Plates, pillars and a mast are bolted to a rover's welded frame of square aluminium tube. The tube's walls are too thin to take the bolts' clamping, so each bolt needs a support inside the tube.

- Tube: 20 x 20 mm with 2 mm walls, closed at its ends by welding.
- Bolt: M6, straight through the middle of the tube, tightened to about 6 kN.
- Take the outer face of the wall on the bolted part's side as zero. That wall ends at 2 mm, and the tube's opposite face lies at 20 mm.
- The support must go in from that opposite face after welding; its wall may be opened up for it.
- An M6 washer, 12 mm across, or a screw head 10 mm across bears on the outer end.
- Seventeen a year, for outdoor use.

The tube's ends are shut, so the sleeve has to enter through a wall. It passes a 12.2 mm hole in the near wall and stands on the inside of the far one. That sets its length at 20 − 2 = 18 mm, flush with the tube. The bolt then clamps the far wall between sleeve and plate, and the near wall carries nothing.

The outside is 12 mm, as wide as the washer, and the bore is 6.6 mm to clear an M6 bolt. The 0.5 mm lead-ins leave end faces of 11 mm outside diameter, or 61 mm². A 6 kN bolt presses on them with 99 MPa, or 135 MPa under a 10 mm screw head, well below the yield of 6061-T6.

Drawn 12 mm bar already has the right outside. It is only drilled, faced to length and chamfered.

CAD program (CadQuery, mm):

```python
"""Crush sleeve. z = 0 is its outer end, flush with the tube's opposite face (20 mm in the brief); z runs toward the bolted part."""

import cadquery as cq

CLEAR = {3: 3.4, 4: 4.5, 5: 5.5, 6: 6.6, 8: 9}
EDGE = 0.5  # lead-in chamfer
TUBE = 20
TUBE_WALL = 2
CRUSH_D, CRUSH_LENGTH = 12, TUBE - TUBE_WALL  # a sleeve for each bolt through a tube

result = (
    cq.Workplane("XY")
    .circle(CRUSH_D / 2)
    .extrude(CRUSH_LENGTH)
    .faces("<Z or >Z")
    .edges()
    .chamfer(EDGE)
    .cut(cq.Workplane("XY").circle(CLEAR[6] / 2).extrude(CRUSH_LENGTH))
)
```
